Mains-level wiring enters our servo motor through its side, and this part covers the spot. It must survive knocks in transit, press a seal down evenly and hold the lead against 30 N.

Heights are from the housing's flat seat, lengths rearwards from the flange face. The seal is 35.6 mm wide, from 92.7 to 121.5 mm, and 1.5 mm thick; it wants 0.3 mm of squeeze. Two M3 threads, 5 mm deep, lie 14.5 mm either side of the centreline at 105.5 mm. Round each, a notch 5.8 mm wide in the seal's side leaves the seat bare.

A 7 mm lead runs forwards, 5.5 mm up, in a 10 mm rubber bush with a lip behind the front wall. A cable tie's head, 5 mm high, sits beside the lead from 96.7 to 101.4 mm, on the right as seen from outside with the flange up. It rests on a 3 mm high pad of the seal and must not rotate. An earth wire loops 10.9 mm up. Keep within 20 mm of the seat. The frame runs near 100 °C. 20,000 a year.

The cap covers live wiring on a hot frame, so it is moulded in flame-rated PBT-GF30 V0, with 2 mm walls. It is 36 × 30 mm and stands 13.2 mm above the seat, which leaves 11.2 mm inside for the earth loop. The sides and back slope in, to deflect knocks.

Two stops reach 1.2 mm below the rim and land on the housing, so the screws squeeze the seal by just 0.3 mm. The screw heads sit in pockets open to the sides, 3.8 mm above the seat, so M3 × 8 screws suit the 5 mm threads.

The front wall has an arched notch 9.5 mm wide, open at the rim, which presses the 10 mm bush onto the lead and backs its lip against a pull. Inside, two ribs behind the tie stop the lead being pushed in, and a third above the tie's head holds it down on the seal's pad, so it can't turn either way. Every feature opens up or down, so the mould needs no slides.

The model, in CadQuery:

```python
"""Power cap: x across the motor, y along it toward the flange, z outward.

z = 0 is the motor's axis, 39.8 mm under the housing's seat; y = 0 is the flange face, so places behind it are negative.
Names that end in _X are heights, along z.
"""

import math
import cadquery as cq

FRAME = 80
CLEAR = {2: 2.4, 2.2: 2.4, 2.5: 2.9, 3: 3.4, 4: 4.5}  # clearance holes by screw size
MOULD_DRAFT = 0.7
PAD_DEEP = 0.2  # milled seat of the power cap
GASKET_T, SQUEEZE = 1.5, 0.3  # of the seal, 50 Shore; the cap seats on stops
PAD_X = FRAME / 2 - PAD_DEEP
CAP_X = PAD_X + GASKET_T - SQUEEZE
CAP_FRONT, CAP_REAR = -92.5, -122.5
CAP_W, CAP_TOP_W = 36, 28
CAP_SKIRT_X, CAP_TOP_X = 46.5, 53
CAP_BEVEL = 6  # length of the sloping back
CAP_EDGE = 0.8  # round its top
CAP_WALL = 2
CAP_SCREW = (14.5, -105.5)
CAP_POCKET_W, CAP_LUG_X = 6.4, 43.6
CAP_STOP_D = 5.6
POWER_X = 45.3
BUSH_D = 10
BUSH_L = 4.5
BUSH_FRONT = CAP_FRONT + 0.3
BUSH_REAR = BUSH_FRONT - BUSH_L
TIE_RIB = (5.2, 4.5, 1.4, 43)  # two ribs behind the cable tie: x, width, thickness, down to z
STRAP_HEAD = (3.6, 5, 4.7)


def lean(height, angle):
    return abs(height) * math.tan(math.radians(angle))


CAP_SCREWS = [(side * CAP_SCREW[0], CAP_SCREW[1]) for side in (-1, 1)]  # (x, y)


def cap_shell(inset, foot):
    """The cap's outside, or with an inset the room in it."""
    skirt, top = CAP_SKIRT_X - inset / 3, CAP_TOP_X - inset
    slope = lean(skirt - foot, 1)
    sections = []
    for z, width, front, rear in (
        (foot, CAP_W, CAP_FRONT, CAP_REAR),
        (skirt, CAP_W - 2 * slope, CAP_FRONT - slope, CAP_REAR + slope),
        (top, CAP_TOP_W + inset, CAP_FRONT - 2 * slope, CAP_REAR + CAP_BEVEL - inset / 2),
    ):
        section = cq.Sketch().rect(width - 2 * inset, front - rear - 2 * inset).vertices().fillet(1)
        sections.append(section.moved(cq.Location(cq.Vector(0, (front + rear) / 2, z))))
    return cq.Workplane("XY").placeSketch(*sections).loft(ruled=True)


def cap_pocket(width, foot):
    """Slots over both screws, open to the sides, that narrow from the cap's top down to foot."""
    return (
        cq.Workplane("XY", origin=(0, 0, CAP_TOP_X))
        .pushPoints([(side * (CAP_SCREW[0] + 6), CAP_SCREW[1]) for side in (-1, 1)])
        .slot2D(12 + width, width)
        .extrude(foot - CAP_TOP_X, taper=1)
    )


def arch(width):
    """The bush's section, in (x, z): round over the lead, with sides that spread to the seat."""
    spread = width / 2 + lean(POWER_X - PAD_X, 2)
    return (
        cq.Workplane("XZ", origin=(0, CAP_FRONT, 0))
        .moveTo(-spread, PAD_X)
        .lineTo(spread, PAD_X)
        .lineTo(width / 2, POWER_X)
        .threePointArc((0, POWER_X + width / 2), (-width / 2, POWER_X))
        .close()
    )


# the hollow
across, width, thick, foot = TIE_RIB
ceiling = cq.Workplane("XY", origin=(0, 0, CAP_TOP_X - CAP_WALL))
rib_y = BUSH_REAR - STRAP_HEAD[2] - thick / 2 - 0.1
ribs = (
    ceiling.pushPoints([(-across, rib_y), (across, rib_y)])
    .rect(width, thick)
    .extrude(foot - (CAP_TOP_X - CAP_WALL), taper=MOULD_DRAFT)
)
key = (
    cq.Workplane("XY", origin=(0, 0, CAP_TOP_X - CAP_WALL))
    .center(across, BUSH_REAR - STRAP_HEAD[2] / 2 - 0.5)
    .rect(thick, STRAP_HEAD[2])
    .extrude(POWER_X + STRAP_HEAD[1] / 2 - (CAP_TOP_X - CAP_WALL), taper=MOULD_DRAFT)
)
hollow = (
    cap_shell(CAP_WALL, CAP_X)
    .cut(cap_pocket(CAP_POCKET_W + 2 * CAP_WALL, CAP_X))
    .cut(ribs)
    .cut(key)
)

stops = (
    cq.Workplane("XY", origin=(0, 0, CAP_X))
    .pushPoints(CAP_SCREWS)
    .circle(CAP_STOP_D / 2)
    .extrude(PAD_X - CAP_X, taper=2)
)
holes = (
    cq.Workplane("XY", origin=(0, 0, PAD_X))
    .pushPoints(CAP_SCREWS)
    .circle(CLEAR[3] / 2)
    .extrude(CAP_LUG_X - PAD_X)
)

cap = (
    cap_shell(0, CAP_X)
    .faces(">Z")
    .edges()
    .fillet(CAP_EDGE)
    .cut(hollow)
    .cut(cap_pocket(CAP_POCKET_W + 0.2, CAP_LUG_X))
    .union(stops)
    .cut(holes)
    .cut(arch(BUSH_D - 0.5).extrude(CAP_WALL + 0.5))
)

result = cap
```
